Six arms stand out behind a gantry's box beam to carry a cable tray and a gas cabinet. Each needs a foot that joins it to the beam and lets it be taken off.

- Arm: steel flat bar, 25 wide and 40 high, square to the beam and centred on the foot.
- Beam: flat 8 mm steel wall with two M8 threads, 40 mm above and 40 mm below the arm's middle.
- Above, a ledge on the beam begins 91 mm from the arm's middle.
- Worst arm: 170 N at 375 mm from the wall and 50 N at 160 mm, with the jolts of starting and stopping.
- A socket key must reach both screws beside the arm.
- All six feet are alike; 360 a year.

The worst arm brings 170 × 0.375 + 50 × 0.16 = 72 N m, which tries to peel the foot's top off the beam.

I use a rectangle of S235, 50 by 108 by 8 mm, cut by laser and welded to the arm's end. It tips about its lower edge, so the upper screw, 94 mm above that edge, pulls with about 750 N. Between screw and arm that bends the plate over 20 mm: 15,000 / 533 mm³ = 28 MPa.

The 50 mm width leaves 12.5 mm at each side of the bar for the weld. The 9 mm holes, 80 mm apart, let an M8 head and its key pass clear above and below the bar. Each end reaches 14 mm past its hole's middle, which leaves 9.5 mm of plate, and the top stays 37 mm below the ledge.

CAD program (CadQuery, mm):

```python
"""Arm flange, drawn lying on its beam face: y points upward on the beam, z away from it."""

import cadquery as cq

SIDES = (-1, 1)
CLEAR = {3: 3.4, 4: 4.5, 5: 5.5, 6: 6.6, 8: 9, 10: 11, 12: 13.5}  # ISO 273 clearance holes
STRUT_W = 25
FLANGE_T = 8
FLANGE_SCREW = 40

flange = (
    cq.Workplane("XY")
    .box(2 * STRUT_W, 2 * FLANGE_SCREW + 28, FLANGE_T, centered=(True, True, False))
    .edges("|Z")
    .fillet(6)
    .faces(">Z")
    .workplane(origin=(0, 0, FLANGE_T))
    .pushPoints([(0, b * FLANGE_SCREW) for b in SIDES])
    .hole(CLEAR[8])
)

result = flange
```
